- Cupboard door of a steel tool cabinet, for an opening 346 mm wide and 590 mm high. 2,000 a year. Gaps 2 to 6 mm.
- Datum: the opening's lower left corner, at the frame's face.
- It turns on two 8 mm pins, above and below, 15 mm from the left edge and 10 mm behind the face, and opens 100°. Plates welded inside will back the pin holes, and the upper one also meets the open stop. A hat-shaped stiffener of the same sheet, 90 mm wide and 15 mm deep, will be welded upright behind the face, 85 mm across, and to the upper plate. A keeper welded behind the finger recess will back the lock's cam.
- The lock's barrel is 19 mm with flats 16 mm apart, and sits 218 mm across and 295 mm up.
- Bumpers 324 mm across, 35 and 555 mm up, touch the door's back 25.8 mm behind the face.
- An upright aluminium grip, 29 mm wide, ends 343 mm across. It clamps a 10 mm sheet lip whose front is 4 mm behind the face and whose outer side is 341.5 mm across. Fingers enter from its left.
- Loads at the grip: 100 N against the open stop, 200 N when locked.

Pins near the corner mean that the door's edge sweeps towards the upright as it opens. With the pins 10 mm in from both faces, the rounded corner swings at 13.5 mm, which is 1.5 mm short of the upright. That is why the hinge side has a 5 mm gap and the other side only 3 mm.

The door is one blank of 0.76 mm DC01, laser cut, folded and powder coated. The left, top and bottom edges turn back 20 mm. On the right, the sheet steps back 25 mm into a finger recess, which also meets the bumpers, and returns forward to the lip for the grip. About 39 mm stays open beside the grip. The recess is folded first, and the three flanges after it. Within the recess, the rear left corner comes first, then the step at the face, then the lip, and the rear right corner last. If that corner were closed earlier, the lip would hang 4 mm from the step's bend line and foul the die. The step needs a slim die over 100 mm tall, because about 96 mm of sheet hangs beside it. The corners stay open.

The recess and its lip run the door's full height, which leaves a gap of 4 mm above and below. If they stopped level with the corner notches, 3.3 mm short at each end, the gap there would be 7.3 mm where 6 mm is allowed. Only the notches themselves, about 3.3 mm square, stay that deep, because the bends need them.

The pin holes are 8.5 mm. The lock's hole has flats, so the barrel can't turn.

Thin sheet keeps the door light, but I expect a little permanent set at the flange ends when it is forced. The sheet can't take the open stop's load without its stiffener: 100 N at 313 mm from the pins is a twist of 31 Nm, or about 400 MPa of shear in the open section, far past yield. The stiffener closes a box with the face and brings that down to about 15 MPa.

The part in FreeCAD (millimetres):

```python
"""Door. The origin is the door's own lower left front corner, 5 mm right of and 4 mm above the opening's; Y runs back."""

import FreeCAD as App
import Part
from FreeCAD import Vector

T = 0.76
WALL_T = 0.91
FLANGE = 15
RELIEF = 1.5  # corner notches reach at least this far past the bends; 1.8 in this sheet
INSET = 2 * WALL_T + RELIEF
BODY_H = 893
CASTER_H = 160
TOP_RAIL, MID_RAIL, BOTTOM_RAIL = 62, 42, 49
DIVIDER_X, MULLION_W = -157, 37
TOP_Z, FLOOR_Z = CASTER_H + BODY_H, CASTER_H + FLANGE
SILL_Z = FLOOR_Z + BOTTOM_RAIL
GAP, SIDE_GAP = 4, 3
WIDE_H = 127
RECESS = 25
LIP_Y, LIP = 4, 10  # the folded lip that the pull slides on
PULL_WALL = 1.5
LINTEL_Z = TOP_Z - TOP_RAIL - WIDE_H - 2 * GAP - MID_RAIL
DOOR_X, DOOR_FACE, DOOR_D, DOOR_LOCK = -535, 270, 20, 213
DOOR_W = DIVIDER_X - MULLION_W - SIDE_GAP - DOOR_X
DOOR_H = LINTEL_Z - SILL_Z - 2 * GAP
PIVOT_IN = 10
PIVOT_Y = 10
PIVOT_HOLE = 8.5
LOCK_D = 19
LOCK_FLATS = 16
LOCK_PLAY = 0.5


def folded(corners, start, end, t=T):
    """A folded strip. The corners trace one face, and the metal lies to their left."""
    near = [Vector(x, y, start) for x, y in corners]
    ways = [(b - a).normalize() for a, b in zip(near, near[1:])]
    lefts = [Vector(-d.y, d.x, 0) for d in ways]
    far = [
        p + (m + n) * (t / (1 + m.dot(n)))
        for p, m, n in zip(near, lefts[:1] + lefts, lefts + lefts[-1:])
    ]
    outline = Part.makePolygon(near + far[::-1] + near[:1])
    strip = Part.Face(outline).extrude(Vector(0, 0, end - start))
    middle = Vector(0, 0, (end - start) / 2)
    for p, q, m, n in zip(near[1:], far[1:], lefts, lefts[1:]):
        outside, inside = (p, q) if m.cross(n).z > 0 else (q, p)
        for corner, radius in ((inside, t), (outside, 2 * t)):
            point = corner + middle
            bend = min(strip.Edges, key=lambda e: e.CenterOfMass.distanceToPoint(point))
            strip = strip.makeFillet(radius, [bend])
    return strip


def double_d(center, depth, play=0):
    """A lock's barrel, or the cutter for its hole."""
    width = LOCK_FLATS + play
    flats = Part.makeBox(width, depth, 2 * LOCK_D, center - Vector(width / 2, 0, LOCK_D))
    return Part.makeCylinder((LOCK_D + play) / 2, depth, center, Vector(0, 1, 0)).common(flats)


edge = DOOR_W - PULL_WALL
step = (DOOR_FACE, INSET)  # from here, clear of the step's bend, the recess runs the full height
lip = [(edge - T, RECESS), (edge - T, LIP_Y + T), (edge - LIP, LIP_Y + T)]
recess = folded([step, (DOOR_FACE, RECESS), *lip], 0, DOOR_H)
face = folded([(0, DOOR_D), (0, 0), (DOOR_FACE, 0), step], INSET, DOOR_H - INSET)
flanges = folded([(DOOR_D, DOOR_H), (0, DOOR_H), (0, 0), (DOOR_D, 0)], INSET, DOOR_FACE - INSET)
flanges = flanges.rotated(Vector(0, 0, 0), Vector(1, 1, 1), 120)  # X to Y, Y to Z, Z to X
pivots = Part.makeCylinder(PIVOT_HOLE / 2, DOOR_H, Vector(PIVOT_IN, PIVOT_Y, 0))
lock = double_d(Vector(DOOR_LOCK, 0, DOOR_H / 2), T, LOCK_PLAY)

result = face.fuse([recess, flanges]).cut([pivots, lock]).removeSplitter()
Part.show(result)
```
